- Holds the dirt in a pool robot, at least 2.5 litres. Lifted out upward and rinsed by the owner.
- Datum: centre of the outer filter cage's opening, at the top of its rim; mm.
- The cage's opening is 216.3 × 117.3, corners 12, closing by 1.2° a side going down; its rim is 235 × 136. Upright ribs every 44 end 0.1 outside that opening's walls and can back the basket.
- Chassis floor: 154 below.
- Inlet collar: 153 × 43, centre 6 ahead, top 140 below. Its rubber lip stands 3.4 proud all round, 144 below.
- An inlet flap, 154 × 40, on three 2.9 mm screws 55 apart, covers an opening 146 × 24 centred 19 ahead of them.
- The lid's plug is 211.4 × 112.4 and 6 deep.
- It carries 180 micron polypropylene cloth; the pump pulls outward with 0.05 bar.
- 30,000 a year.

The cloth is polypropylene, so I mould the basket in PP too and heat-weld the panels inside it. There the outflowing water presses them on the bars.

It fills the cage: 216 × 117 mm at the top, 150 mm high, with 2 mm walls. Inside that is about 209 × 110 × 148 mm, less 0.2 litres for the inlet chimney, so 3.2 litres. The rim hangs on the cage's.

The walls are open in 24 windows of 38 × 62 mm, 565 cm² in all. The 6 mm uprights between them fall on the cage's ribs, 44 mm apart, so the cage takes the pressure and the bars can stay thin. Four side cores form the windows.

The chimney clears the collar by 3 mm. Its draft leaves 2.9 mm at the lip, which closes that gap with 0.5 mm of squeeze. The flap lies on top of the chimney, so dirt can't fall back when the pump stops. Three bosses inside take its screws.

The model, in FreeCAD:

```python
"""Basket. The first level: a frame with four panels of 180 micron mesh heat-welded inside it, where the water presses them on its bars. It hangs in the filter frame, the brief's cage, on whose ribs its bars lean.

The basket is drawn about the datum in x and y, with its front toward -y; z = 0 lies 177.7 below the datum. INLET_Y, COLLAR_Y and BASKET_Y count from the robot's middle, 53 ahead of the datum."""

import math
import FreeCAD as App
import Part
from FreeCAD import Vector

LEAST_DRAFT = 0.55
INLET_Y = 40
INLET_L = 146
INLET_W = 24
COLLAR_Y = 47
COLLAR_SIZE = (153, 43)
THROAT_GAP = 3
FLAP_HINGE = 19
FLAP_SCREW_X = (-55, 0, 55)
DUCT_Z = 176
HOOD_Z = DUCT_Z - 0.3
BASKET_Y, BASKET_L, BASKET_W, BASKET_R, BASKET_Z0, BASKET_WALL, BASKET_DRAFT = 53, 216, 117, 12, 29.5, 2, 1.2  # 3.2 litres
BASKET_Z1 = HOOD_Z + 2 * BASKET_WALL  # over its own rim and that of the filter frame
BASKET_RIM = 9.5
THROAT_Z = 58
PANE = (38, 62)
PANE_BAR = 6
PILOT = {2.2: 1.7, 2.9: 2.2, 3.5: 2.7, 4.2: 3.3}  # cored holes for tapping screws


def lean(height, draft=1.0):
    return abs(height) * math.tan(math.radians(draft))


def peg(at, d, z0, z1, draft=0.75):
    """A boss or a core pin along z: d across at z0, narrowing toward z1 by its draft."""
    return Part.makeCone(d / 2, d / 2 - lean(z1 - z0, draft), abs(z1 - z0), Vector(*at, z0), Vector(0, 0, z1 - z0))


def oblong(length, width, r, z, at=(0, 0)):
    x, y = length / 2 - r, width / 2 - r
    centres = [Vector(at[0] + dx, at[1] + dy, z) for dx, dy in ((x, y), (-x, y), (-x, -y), (x, -y))]
    sides = [Vector(0, r, 0), Vector(-r, 0, 0), Vector(0, -r, 0), Vector(r, 0, 0)]
    edges = []
    for k, side in enumerate(sides):
        edges.append(Part.makeCircle(r, centres[k], Vector(0, 0, 1), 90 * k, 90 * k + 90))
        edges.append(Part.makeLine(centres[k] + side, centres[(k + 1) % 4] + side))
    return Part.Wire(edges)


def slab(at, length, width, r, z0, z1, draft=1.0):
    """A rib, wall or pocket with round corners: full size at z0, narrowing toward z1 by its draft."""
    less = lean(z1 - z0, draft)
    return Part.makeLoft([oblong(length, width, r, z0, at), oblong(length - 2 * less, width - 2 * less, max(r - less, 0.3), z1, at)], True, True)


def pilot(at, d, z0, z1):
    """The cored hole for a tapping screw that enters at z0, with its lead-in."""
    r, way = PILOT[d] / 2 + 0.05, math.copysign(1, z1 - z0)
    lead_in = Part.makeCone(r + 0.4, r, 0.4, Vector(*at, z0), Vector(0, 0, way))
    core = Part.makeCone(r, r - lean(z1 - z0, LEAST_DRAFT), abs(z1 - z0) - 0.4, Vector(*at, z0 + 0.4 * way), Vector(0, 0, way))
    return lead_in.fuse(core)


def collar(grow, z):
    """The outline of the collar round the inlet at its foot, grown and lifted."""
    return oblong(*(size + 2 * grow for size in COLLAR_SIZE), 4 + grow, z, (0, COLLAR_Y - BASKET_Y))


def basket_body(depth, z0=BASKET_Z0, z1=BASKET_Z1):
    """The basket's tapered outside between two heights, about its own middle."""
    less = depth + lean(BASKET_Z1 - z1, BASKET_DRAFT)
    return slab((0, 0), BASKET_L - 2 * less, BASKET_W - 2 * less, BASKET_R - less, z1, z0, BASKET_DRAFT)


def basket_walls():
    """Each wall's place (its middle on the inside, z outward) and its number of panes in a row."""
    z = (BASKET_Z0 + BASKET_Z1) / 2
    less = BASKET_WALL + lean(BASKET_Z1 - z, BASKET_DRAFT)
    walls = []
    for k in range(4):
        turn = App.Placement(Vector(0, 0, 0), App.Rotation(Vector(0, 0, 1), 90 * k))
        wall = App.Placement(Vector(0, less - (BASKET_W, BASKET_L)[k % 2] / 2, z), App.Rotation(Vector(1, 0, 0), 90 + BASKET_DRAFT))
        walls.append((turn * wall, (4, 2)[k % 2]))
    return walls


def basket_panes(place, count, reach):
    spots = [((i - (count - 1) / 2) * (PANE[0] + PANE_BAR), (j - 0.5) * (PANE[1] + PANE_BAR)) for i in range(count) for j in range(2)]
    return [slab(spot, *PANE, 3, 0, reach, -3).transformed(place.toMatrix()) for spot in spots]


def basket_throat(depth):
    """The chimney that slips over the inlet's collar: its outside, or the room in it."""
    grow = THROAT_GAP + BASKET_WALL - depth
    return slab((0, COLLAR_Y - BASKET_Y), *(size + 2 * grow for size in COLLAR_SIZE), 4 + grow, BASKET_Z0 - depth, THROAT_Z - depth)


def filter_rim(wide, z):
    return slab((0, 0), BASKET_L + 2 * wide, BASKET_W + 2 * wide, BASKET_R + wide, z, z + BASKET_WALL, 0)


screws = [(x, INLET_Y + FLAP_HINGE - BASKET_Y) for x in FLAP_SCREW_X]
basket = basket_body(0).fuse(filter_rim(BASKET_RIM - 1, BASKET_Z1 - BASKET_WALL)).removeSplitter()
basket = basket.cut(basket_body(BASKET_WALL, BASKET_Z0 + BASKET_WALL).cut(basket_throat(0)))
basket = basket.cut(basket_throat(BASKET_WALL).cut([peg(at, 6.4, THROAT_Z, THROAT_Z - 8.5) for at in screws]))
basket = basket.cut(Part.makeLoft([collar(THROAT_GAP + 1, BASKET_Z0), collar(THROAT_GAP - 0.2, BASKET_Z0 + 1.8)], True, True))
basket = basket.cut([slab((0, INLET_Y - BASKET_Y), INLET_L, INLET_W, 3, THROAT_Z - 3, THROAT_Z, 0), *(pilot(at, 2.9, THROAT_Z, THROAT_Z - 7) for at in screws)])
for place, count in basket_walls():
    basket = basket.cut(basket_panes(place, count, 3))

result = basket
Part.show(result)
```
